- Keeps a current sensor in the rear of a breaker pole, and closes the gaps beside its foot.
- Datum: x from the pole's middle, y behind the sensor's rear face, z above the housing's floor at its side walls.
- Sensor: foot 76 wide, widening above z 43 to a round body of R53. Potted, it weighs about 0.65 kg (63 cm³ of copper windings at 5.5 g/cm³, and 192 cm³ of case and resin at 1.6 g/cm³), and each switching operation jolts it.
- Housing: side walls from x 55; from y 3 to 12 they lie at x 57 to 61.6. Each has a notch, open to the rear, from y 7.8 and z 2.8 to 7.2.
- The floor falls by 0.5° toward the pole's middle, and lies at z -0.25 where x is 30. It has a recess down to z -1.1 there, out to x 35 on both sides, ending at y 2.1.
- A rear cover's lower edge lies at z 50. Screwed on, it bears on the sensor's round body and takes most of each jolt.
- Fitted by hand from the rear before that cover, and removable to change the sensor.
- Beside live 690 V copper, which may run 80 K above the room; 12,000 a year.

Fitting from the rear by hand, and removal later, call for a snap instead of screws. Glass-filled PBT insulates, keeps its stiffness when warm and, in a V-0 grade, is flame retardant. Injection moulding makes bar, pegs and snaps together.

- **Bar:** 109.6 wide and 12 deep, it stands directly behind the sensor's foot. It is hollow with 2.5 mm walls, open toward the sensor, so that it cools evenly.
- **Pegs:** one at each end, 4 x 4, reaches 4.3 into the side wall's notch. The notch stops it going too deep and holds it up and down, with 0.2 of play.
- **Snaps:** two tongues, 5 wide, carry barbs that reach down to z -0.85, which is 0.6 below the floor there, into its recess. A ramp lifts them on the way in; their square backs hold against the recess's edge. A slot open to the rear under each tongue lets a thin blade lift it out. The tongues are 0.8 thick at the root, 7.5 behind the barb, and taper to 0.57 at the barb. Fitting bends them 0.6, or 0.75 if the bar is pressed down, and strains the root by 1 to 1.25 %; glass-filled PBT bears about 1.5 %. Tongues 0.4 thicker would be strained by 1.6 to 2 %.
- **Horns:** two plates, 3 thick, rise beside the foot to 0.2 below the rear cover, to close the gaps there. Their inner edges stand upright at x 37, so that they lap the foot by 1 from behind. Edges that lean out from x 38 to x 42 would leave a wedge beside the foot, up to 3.2 wide at z 43.

CAD program (build123d, mm):

```python
"""Sensor retainer. Pushed in from the rear until two tongues snap into the floor; a blade in the notches under them lifts them out.
Drawn in its place in the breaker: the brief's y 0 is y = 206 here, and its z 0 is z = 25."""

from math import radians, tan
from build123d import *

def grown(box, by):
    return (box[0] - by, box[1] + by, box[2] - by, box[3] + by)


O = (0, 0)
RIGHT = (1, 0, 0)
REAR = (0, 1, 0)
SIDES = (-1, 1)
CUT = Mode.SUBTRACT
GAP = 0.2
DRAFT = 0.5
SHUT_OFF = 3  # the lean of an edge along which a mould's halves shut on each other
BACK = 218
WALL = 2.5
POLE_REAR = 209
POLE_FLOOR = 25
CHAMBER = 55
SHELL_PARTING = 59
REAR_COVER_Y = 206
REAR_COVER_Z = (75, 187)
RETAINER_TOP, RETAINER_HORN, RETAINER_PEG, RETAINER_HALF = 40, 37, (214, BACK, 28, 32), SHELL_PARTING + 2.3  # the horns lap the sensor's foot by 1
SNAP_X, SNAP_NOTCH_W, SNAP_Z = 30, 7, POLE_FLOOR + 1.2
SNAP_W, SNAP_T, SNAP_BARB = 5, 0.6, (REAR_COVER_Y + 2, POLE_FLOOR - 0.85)  # the tongues are a GAP thicker at the root; more would overstrain them


def side(x=0, origin=O):
    """A side view at x. The point named origin becomes the piece's own."""
    return Plane((x, -origin[0], -origin[1]), x_dir=REAR, z_dir=RIGHT)


def front(y=0):
    return Plane.XZ.offset(-y)


def top(z=0):
    return Plane.XY.offset(z)


def about(u, v, w, h):
    return (u - w / 2, u + w / 2, v - h / 2, v + h / 2)


def outline(*corners, mode=Mode.ADD):
    """A polygon in the open sketch; a corner's third number is its radius."""
    if sum(a[0] * b[1] - a[1] * b[0] for a, b in zip(corners, corners[1:] + corners[:1])) < 0:
        corners = corners[::-1]
    face = Face(Wire.make_polygon([c[:2] for c in corners]))
    for c in corners:
        if len(c) > 2:
            face = face.fillet_2d(c[2], [face.vertices().sort_by_distance((c[0], c[1], 0))[0]])
    add(face, mode=mode)


def rect(box, r=0, mode=Mode.ADD):
    outline(*[(box[u], box[v], r)[:3 if r else 2] for u, v in ((0, 2), (1, 2), (1, 3), (0, 3))], mode=mode)


def raised(sketch, plane, depth, draft=0, mode=Mode.ADD):
    """Extrudes a sketch from its plane; with draft, its walls lean in."""
    bodies = [Solid.extrude(face, plane.z_dir * depth) for face in sketch.faces()]
    if draft:
        bodies = [b.draft([f for f in b.faces() if abs(f.normal_at().dot(plane.z_dir)) < 0.5], plane, draft if depth > 0 else -draft) for b in bodies]
    add(bodies, mode=mode)


def pads(plane, boxes, depth, draft=0, r=0, mode=Mode.ADD):
    with BuildSketch(plane) as sketch:
        for box in boxes:
            rect(box, r)
    raised(sketch.sketch, plane, depth, draft, mode)


def pad(plane, box, depth, draft=0, r=0, mode=Mode.ADD):
    pads(plane, [box], depth, draft, r, mode)


def blend(piece, r, longer=0, where=lambda middle: True):
    """Rounds a piece's sharp inside corners, or those that are longer than so much and have their middles there."""
    normals = {edge: [] for edge in piece.edges()}
    for face in piece.faces():
        for edge in face.edges():
            normals[edge].append(face.normal_at(edge @ 0.5))
    sharp = [(edge, ways[0] - ways[-1]) for edge, ways in normals.items() if edge.length > longer and where(edge @ 0.5) and ways[0].get_angle(ways[-1]) > 30]
    fillet([edge for edge, aside in sharp if piece.part.is_inside(edge @ 0.5 + aside * 0.03)], r)


half, (y0, y1, z0, z1) = CHAMBER - GAP, RETAINER_PEG
bar = (-half, half, POLE_FLOOR + 0.1, RETAINER_TOP)
root = SNAP_Z + (BACK - WALL - SNAP_BARB[0]) * tan(radians(SHUT_OFF))
with BuildPart() as p:
    pad(front(REAR_COVER_Y), bar, REAR_COVER_Y - BACK, DRAFT)
    pad(front(y0), (-RETAINER_HALF, RETAINER_HALF, z0, z1), y0 - y1, DRAFT)
    pad(front(REAR_COVER_Y), grown(bar, -WALL), REAR_COVER_Y - BACK + WALL, 1, 1, CUT)
    blend(p, 0.6, 20)
    with BuildSketch(front(POLE_REAR)):
        for s in SIDES:
            outline((s * RETAINER_HORN, RETAINER_TOP - 1), (s * (half - 0.1), RETAINER_TOP - 1), (s * (half - 0.1), REAR_COVER_Z[0] - GAP), (s * RETAINER_HORN, REAR_COVER_Z[0] - GAP))
    extrude(amount=POLE_REAR - REAR_COVER_Y)
    pads(top(RETAINER_TOP), [about(s * (RETAINER_HORN + 6), BACK - 3, 5, 7) for s in SIDES], -0.6, mode=CUT)
    pads(front(REAR_COVER_Y), [about(s * SNAP_X, SNAP_Z, SNAP_NOTCH_W, 3 * WALL) for s in SIDES], REAR_COVER_Y - BACK + WALL, DRAFT, mode=CUT)
    with BuildSketch(*[side(s * SNAP_X) for s in SIDES]):
        outline((BACK - WALL, SNAP_Z), (BACK - WALL, root + SNAP_T + GAP), (REAR_COVER_Y, SNAP_Z + SNAP_T - GAP), (REAR_COVER_Y, POLE_FLOOR), SNAP_BARB, (SNAP_BARB[0], SNAP_Z))
    extrude(amount=SNAP_W / 2, both=True)
    pads(front(SNAP_BARB[0]), [about(s * SNAP_X, SNAP_Z - 2, SNAP_NOTCH_W, 4) for s in SIDES], SNAP_BARB[0] - BACK, -SHUT_OFF, mode=CUT)

result = p.part
```
